Background: a toy robot's arm slips on a toothed clutch when a child forces it. The hub is the half that stays fast on the driving shaft and takes the spring's push.

Zero is the end of the shaft; distances run inward along it.
- Shaft: steel hexagon, 3 mm across flats, cut square, with no cross hole or thread.
- Sliding half: tooth root plane at 7.25 mm. It has 12 V-teeth, 1 mm high, between 9.2 and 14.2 mm in diameter. With the arm at its proper angle they lie in line with the hexagon's corners and flats.
- A rib of the arm stands 1.5 mm beyond the shaft's end. It is there to stop a hub that creeps outward, and must not be touched otherwise.
- The spring pushes outward with 5 N at rest and 5.6 N while slipping. Torque reaches about 55 mN m, dry, in either direction.
- It goes on last, from the end, and its position must need no measuring.

Quantity: 200,000 a year, for a cheap product.

With no pin or thread allowed, the hub has to grip the hexagon by itself. A blind hexagonal bore is pressed over the 3 mm shaft. The flats carry the torque, and the grip only has to resist some 6 N. But hexagon bar is commonly drawn to h11, 2.94 to 3 mm, and the thinnest would sit loose in a plain bore of 2.96 mm, by 0.02 mm. So the bore is 3.02 mm across flats, and each flat has two round ridges, 0.1 mm high, which the shaft crushes. They leave 2.82 mm across, or 2.87 mm if the moulding comes out 0.05 mm wide. The thinnest shaft then still presses each ridge by 0.035 mm, on a strip 0.22 mm wide and 5.4 mm long. If creep leaves a pressure of 10 MPa there, each ridge bears 12 N, and at a friction of 0.15 all 12 hold 12 x 12 x 0.15 = 22 N. They stand 0.46 mm to either side of the flat's middle, so 55 mN m shifts only 55 / (12 x 0.46) = 10 N from one to the other, and the shaft doesn't rock. The bore is 6.1 mm deep with a coned lead-in, and the press ends when the shaft meets its floor. That sets the tooth position without a gauge.

The floor is 1.2 mm thick, which leaves 0.3 mm to the arm's rib. If the hub ever crept outward, the rib would stop it.

The teeth stand on a flange 15 mm across and 1.6 mm thick. All 12 are turned by half a pitch, so that they fall into the gaps of the other half. When engaged, the tips stay 0.12 mm off the roots, so the load is on the flanks.

Acetal suits dry, clicking teeth. The neck tapers from 7 mm for draft, and the piece is injection moulded.

CAD program (CadQuery, mm):

```python
"""Clutch hub. z = 0 is its own tooth root plane, 6.13 mm inward from the shaft's end; the teeth point along +z, which is inward.
The constants that end in _X count outward from the toy's middle, where the shaft's end lies at 66.8."""

import math
import cadquery as cq

WALL = 1.6
SHOULDER_X = 54
ARM_X = SHOULDER_X + 0.4
ARM_PAD = 0.8
CROSS_AF = 3
CROSS_X = 0.8
CROSS_L = 66
CLUTCH_D = 15
CLUTCH_TEETH = 12
CLUTCH_DEEP = 1
CLUTCH_FLANGE = 1.6
SLEEVE_D = 7
RIDGE_R, RIDGE_H = 0.2, 0.1  # ridges on the bore's flats, which the shaft crushes: radius, height
CLUTCH_X = ARM_X + WALL + ARM_PAD + CLUTCH_DEEP + 0.15 + CLUTCH_FLANGE  # the slider's face
HUB_X, HUB_END = CLUTCH_X + CLUTCH_DEEP + 0.12, CROSS_X + CROSS_L + 1.2


def tan(degrees):
    return math.tan(math.radians(degrees))


def hexagon_bore(deep):
    """A blind bore under z = 0 that grips a shoulder shaft by two ridges on each flat, with a lead-in."""
    flat = CROSS_AF / 2 + 0.01  # the ridges take up the h11 tolerance of the bar
    out = flat + RIDGE_R - RIDGE_H
    side = out * tan(30) / 2
    radius, turn = math.hypot(out, side), math.degrees(math.atan2(side, out))
    ridges = (
        cq.Workplane("XY")
        .polarArray(radius, 30 - turn, 360, 6)
        .circle(RIDGE_R)
        .extrude(-deep)
        .polarArray(radius, 30 + turn, 360, 6)
        .circle(RIDGE_R)
        .extrude(-deep)
    )
    lead_in = cq.Solid.makeCone(CROSS_AF / 2 - 0.2, CROSS_AF / 2 + 0.45, 0.8, pnt=cq.Vector(0, 0, -0.8))
    return (
        cq.Workplane("XY")
        .polygon(6, 2 * flat / math.cos(math.radians(30)))
        .extrude(-deep)
        .cut(ridges)
        .union(cq.Workplane(obj=lead_in))
    )


def clutch_face(first):
    """A flange under z = 0 with V teeth on it, the first at this angle."""
    pitch, full = 360 / CLUTCH_TEETH, CLUTCH_DEEP + 0.3

    def wide(z):
        return pitch / 2 * (1 - (z + 0.1) / full)

    def across(r):
        corners = ((-1, 0), (1, 0), (1, CLUTCH_DEEP), (-1, CLUTCH_DEEP))
        return cq.Wire.makePolygon([cq.Vector(r, way * r * tan(wide(z)), z) for way, z in corners], close=True)

    tooth = cq.Solid.makeLoft([across(4.6), across(CLUTCH_D / 2 - 0.4)], True)
    teeth = cq.Workplane("XY").polarArray(0, first, 360, CLUTCH_TEETH).eachpoint(lambda loc: tooth.moved(loc))
    return cq.Workplane("XY").circle(CLUTCH_D / 2).extrude(-CLUTCH_FLANGE).union(teeth)


def make_clutch_hub():
    length = HUB_END - HUB_X
    sleeve = cq.Solid.makeCone(SLEEVE_D / 2 - 0.1, SLEEVE_D / 2, length, pnt=cq.Vector(0, 0, -length))
    return (
        clutch_face(180 / CLUTCH_TEETH)
        .union(cq.Workplane(obj=sleeve))
        .cut(hexagon_bore(CROSS_X + CROSS_L - HUB_X))
    )


result = make_clutch_hub()
```
